- Covers a live 115 V control board while a technician adjusts it with the box open.
- Datum: centre of the board's component face, with Z pointing into the board; the board is 100 x 120 mm.
- Supports: four pillars with M3 threads at (±44, ±52), ending 22.5 mm from the board.
- Adjusters to reach with a 6 mm screwdriver: (41.8, -35.5), (41.8, -23.5), (41.8, -11.5), (22, 10.8) and (42.3, 42). They should stay visible.
- Heavy wires leave the board at both short ends.
- No 12 mm finger through the face or any of the four sides.
- Room: 11 mm beyond the pillars.
- Must not feed a fire. 1,200 a year.

The adjusters must be seen and the mains kept in, so the sheet is clear, insulating and flame-retardant: 1 mm polycarbonate. A steel-rule die cuts the outline and all holes at one stroke, and both long sides and a flap at each short end are bent hot over a form.

The face is 100 x 120 mm, as large as the board. The long sides are 22 mm high and stop 1.5 mm short of it, too narrow for a finger. Five 7 mm holes pass the screwdriver but not a finger. The closest pair are 12 mm apart, which leaves a 5 mm web for the die. The pillars' screws get 3.6 mm holes.

The two short ends have to let the wires out. Leaving them open would keep the part to two bends, but a finger could get in there: each opening would be 98 mm wide and 22.5 mm high, and the board behind it is live. So each short end has a flap, 94 mm wide and 13.5 mm high, bent up like the sides. That leaves a 10 mm gap above the board, enough for the wires, which are under 5 mm thick, and too narrow for a 12 mm finger. The board's designer is asked to end any plug taller than 10 mm at least 2 mm inside the board's edge, clear of the flap.

The long sides stop 2 mm short of each end, and the flaps 2 mm short of the long sides, so that the bends don't meet in the corners.

The model, in build123d:

```python
"""Touch guard.

The origin is the centre of the face's outside. Z points towards the board, whose component face is at Z = 23.5.
"""

from build123d import *

BEND = 1.5
CHASSIS_L = 120
BOARD_W = 100
POST_X = 88
POST_Y = 104
GUARD_T = 1
GUARD_H = 22
GUARD_BEND = 1
FLAP_W = 94
FLAP_H = 13.5  # leaves the wires 10 mm, less than a finger
GUARD_HOLE = 3.6
DRIVER_HOLE = 7
SETTERS = {"MIN": (41.8, -35.5), "MAX": (41.8, -23.5), "SOFT": (41.8, -11.5), "60/120": (22, 10.8), "LOCAL": (42.3, 42)}
CORNERS = [(-1, -1), (1, -1), (1, 1), (-1, 1)]
POSTS = [(i * POST_X / 2, j * POST_Y / 2) for i, j in CORNERS]


def both_sides(line):
    return [(-u, z) for u, z in reversed(line)] + line


GUARD_LINE = both_sides([((BOARD_W - GUARD_T) / 2, z) for z in (GUARD_T / 2, GUARD_H)])
FLAP_LINE = both_sides([((CHASSIS_L - GUARD_T) / 2, z) for z in (GUARD_T / 2, FLAP_H)])


def folded(line, thickness, radius=BEND):
    """The section of a sheet that is folded along a middle line."""
    with BuildSketch() as sheet:
        with BuildLine():
            FilletPolyline(line, radius=radius + thickness / 2)
        trace(line_width=thickness)
    return sheet.sketch


with BuildPart() as part:
    with BuildSketch(Plane.XZ):
        add(folded(GUARD_LINE, GUARD_T, GUARD_BEND))
    extrude(amount=CHASSIS_L / 2 - GUARD_T - GUARD_BEND, both=True)  # as far as the flaps' bends
    with BuildSketch(Plane.YZ):
        add(folded(FLAP_LINE, GUARD_T, GUARD_BEND))
    extrude(amount=FLAP_W / 2, both=True)
    with Locations(POSTS):
        Hole(GUARD_HOLE / 2)
    with Locations(*SETTERS.values()):
        Hole(DRIVER_HOLE / 2)

result = part.part
```
